Needed: 100,000 a year, two for each fall-arrest hook. The pair joins a barrel to the sleeve inside it, and acts as a fuse that lets go in a fall.

- Together the two must hold 1.5 kN and must shear below 3 kN, so 0.75 and 1.5 kN each. The load is shared evenly, across the pin.
- Datum: the sleeve's outer surface. The barrel's 2.5 mm reamed hole runs from 0.1 to 2.1 mm outside it. The sleeve's 2.1 mm hole runs 2.05 mm inward.
- A turning stem lies 2.15 mm below the datum and must not be touched.
- The pin is pushed in from outside, must stop at the right depth by itself, must stay in and must not stand out of the barrel.
- Rain and grit reach it.

The shear force has to be repeatable, so the shear plane gets a plain round shank of soft steel. At 2.05 mm it has 3.3 mm². C10C at 300 to 360 MPa in shear then lets go at 1.0 to 1.2 kN, well inside 0.75 to 1.5. Each lot is shear tested, since the wire's strength sets the result.

The outer half is a head of 2.55 mm, pressed into the 2.5 mm hole. It can't enter the 2.1 mm hole, so it seats on the sleeve and puts the step at the shear plane. Head and shank are 1.7 mm long each. The head stays 0.4 mm below the barrel's surface, and the shank ends 0.45 mm above the stem. Both ends have 0.2 mm chamfers.

The pin is cold headed with its step, knurled on the head for grip, and zinc plated black.

The part in OpenSCAD (millimetres):

```openscad
// Shear pin. The shear plane, between head and shank, lies at z = 0.

$fn = 96;

PIN_HEAD = 2.55;  // its knurled head is pressed in until it seats on the sleeve
PIN_LENGTH = 3.4;
PIN_EDGE = 0.2;
PIN_D = 2.05;

rotate_extrude()
    polygon([
        // shank
        [0, -PIN_LENGTH / 2],
        [PIN_D / 2 - PIN_EDGE, -PIN_LENGTH / 2],
        [PIN_D / 2, -PIN_LENGTH / 2 + PIN_EDGE],
        [PIN_D / 2, 0],
        // head
        [PIN_HEAD / 2, 0],
        [PIN_HEAD / 2, PIN_LENGTH / 2 - PIN_EDGE],
        [PIN_HEAD / 2 - PIN_EDGE, PIN_LENGTH / 2],
        [0, PIN_LENGTH / 2]
    ]);
```
